This case stands in the bow of a small robot that runs on water. It holds the radio board, both cameras and the antenna. Ten are needed a year, and each should weigh as little as possible.

Datum: the centre of the front face, with x to starboard, y up and z aft, in mm.
- Two camera housings, 19.8 square, are bonded to the front at x ±10, y 4.6. Their leads run aft to the board.
- The board is 37.4 × 26.4 × 0.6, with its rear face at z 8.7. Its 1.4 mm thread-forming screws stand at x ±16, y -8 and 10.5.
- The two lower screws, 6 long, also pass through 1.5 thick lugs of the chassis, which lie against the board's rear and carry the whole unit.
- The antenna's ferrule, 2.4 across and 3 long, points up at x -10, z 5, with its top at y 14.5.
- The drive motors' housings begin at z 12.5.

A box that is open behind lets the board act as its rear wall, and lets the chassis lugs reach the lower screws. I print it in PA12 with 0.7 mm walls, because bosses and antenna seat then cost no extra pieces or tools.

Outside it measures 40 × 29 × 12, which stops 0.5 short of the drive housings. The inside leaves the board 0.6 all round.

Four 3.4 mm bosses end 8.1 behind the front face, which puts the 0.6 board's rear at 8.7. Their 1.1 mm pilot holes are 6 deep, enough for the long screws as well as the short ones.

One 27 × 15 window serves both cameras' leads. It leaves at least 2.4 mm of front wall above and below for bonding the housings. The ferrule is glued in a 2.8 mm socket, 3 deep from the top face.

The model, in FreeCAD:

```python
"""Radio case. x runs to starboard, y up and z aft from the front face. Its board closes it behind."""

import FreeCAD as App
import Part
from FreeCAD import Vector

LEFT, RIGHT = -1, 1
SIDES = (LEFT, RIGHT)
SKIN = 0.7
BOARD_T = 0.6
TAP_PILOT = 1.1
TAP_BOSS = 3.4
TAP_LONG = 6
RADIO_X0, RADIO_X1, RADIO_W, RADIO_Z0, RADIO_Z1 = 13, 25, 40, 18, 47
RADIO_MID = (RADIO_Z0 + RADIO_Z1) / 2
RADIO_BOARD_X = 21.7
RADIO_FEET, RADIO_HEADS = ([(side * 16, up) for side in SIDES] for up in (-8, 10.5))  # the lower screws also hold the radio to the chassis's lugs
RADIO_WINDOW = (27, 15)  # behind the cameras
CAMERA_Z = 37.1
ANTENNA_AT = (18, -10)
FERRULE_L = 3
FERRULE_HOLE = 2.8

height, depth, boss_l = RADIO_Z1 - RADIO_Z0, RADIO_X1 - RADIO_X0, RADIO_BOARD_X - BOARD_T - RADIO_X0
case = Part.makeBox(RADIO_W, height, depth, Vector(-RADIO_W / 2, -height / 2, 0))
case = case.cut(Part.makeBox(RADIO_W - 2 * SKIN, height - 2 * SKIN, depth, Vector(SKIN - RADIO_W / 2, SKIN - height / 2, SKIN)))

# bosses for the board, a window for the cameras' leads, and the antenna's seat
bosses, holes = [], []
for x, y in RADIO_FEET + RADIO_HEADS:
    bosses.append(Part.makeCylinder(TAP_BOSS / 2, boss_l, Vector(x, y, 0)))
    holes.append(Part.makeCylinder(TAP_PILOT / 2, TAP_LONG, Vector(x, y, boss_l - TAP_LONG)))

window_w, window_h = RADIO_WINDOW
window = Part.makeBox(window_w, window_h, SKIN, Vector(-window_w / 2, CAMERA_Z - RADIO_MID - window_h / 2, 0))
window = window.makeFillet(1, [e for e in window.Edges if e.BoundBox.ZLength > SKIN / 2])
holes.append(window)

seat = Vector(ANTENNA_AT[1], height / 2 - FERRULE_L, ANTENNA_AT[0] - RADIO_X0)
bosses.append(Part.makeCylinder(FERRULE_HOLE / 2 + SKIN, FERRULE_L, seat, Vector(0, 1, 0)))
holes.append(Part.makeCylinder(FERRULE_HOLE / 2, FERRULE_L, seat, Vector(0, 1, 0)))

case = case.multiFuse(bosses).removeSplitter()
case = case.cut(holes)

result = case
Part.show(result)
```
